Inside the bow of an underwater vehicle, a camera head of under 2 kg stands on two lugs, left and right of the centre. Design one lug for both places (four a year).

Datum: the hull axis, and the front face of the dome's ring.
- The lugs stand in a 6061 flange with a bore of 106 mm radius, which runs from 39 to 72 mm behind the datum face. No hole may pierce it.
- The head comes in from the stern. Its block is 44 mm wide, with a wing on each side whose forward face stops at 68 mm. The block itself reaches forward to 54 mm, and down to 102 mm below the axis; the wings reach 48 mm from the centre and 93 mm below the axis.
- Each wing has an M5 thread 16 mm deep, 36 mm from the centre and 85 mm below the axis.
- M5 × 25 screws enter from the front.
- Shocks reach 80 N at the cameras' tilt axis, 97 mm above the screws.

The lugs should also centre the block sideways.

A screw from outside would pierce the pressure wall, so the lug is welded into the bore. That asks for 6061, laser-cut from 12 mm plate with its lower edge on the bore's 106 mm radius.

The straight inner edge stands 22.2 mm from the centre. Two lugs thus leave a 44.4 mm gap, which guides the 44 mm block with 0.2 mm to spare on each side. The outer edge is at 58 mm and the top 76 mm below the axis, 9 mm above the screw.

A plain 5.5 mm hole takes the screw, and the 12 mm thickness leaves 13 mm of it in the block's thread. Strength is no issue: 80 N × 112 mm, down to the weld, shared by two lugs, gives about 5 MPa in the 36 × 12 mm section. The plate is flat and its hole goes straight through, so turning it over makes the opposite lug.

The inner edge gets no weld, as the block slides there, and the wing's outer corner clears the bore by only 1.3 mm. So 3 mm fillets run along the foot alone: in front from 25 mm off the centre to the outer edge, behind from 25 to 42 mm. In a shock the short one behind bears about 10 MPa, which is still little for welded 6061.

CAD program (CadQuery, mm):

```python
"""Bow lug, drawn as the left one. The origin is on the hull axis; x runs outboard, y up and z forward. z = 0 is the back face, 68 mm behind the datum face."""

import cadquery as cq

CLEAR = {3: 3.4, 4: 4.5, 5: 5.5, 6: 6.6, 8: 9}

THROAT_R = 106
BOW_LUG_T = 12
BOW_LUG_X = (22.2, 58)
BOW_LUG_TOP = -76
BOW_SCREW = (36, -85)

throat = cq.Workplane("XY").circle(THROAT_R).extrude(BOW_LUG_T)

lug = (
    cq.Workplane("XY")
    .box(BOW_LUG_X[1] - BOW_LUG_X[0], THROAT_R, BOW_LUG_T, centered=False)
    .translate((BOW_LUG_X[0], BOW_LUG_TOP - THROAT_R, 0))
    .intersect(throat)
    .faces(">Z")
    .workplane(origin=(*BOW_SCREW, BOW_LUG_T))
    .hole(CLEAR[5])
)

result = lug
```
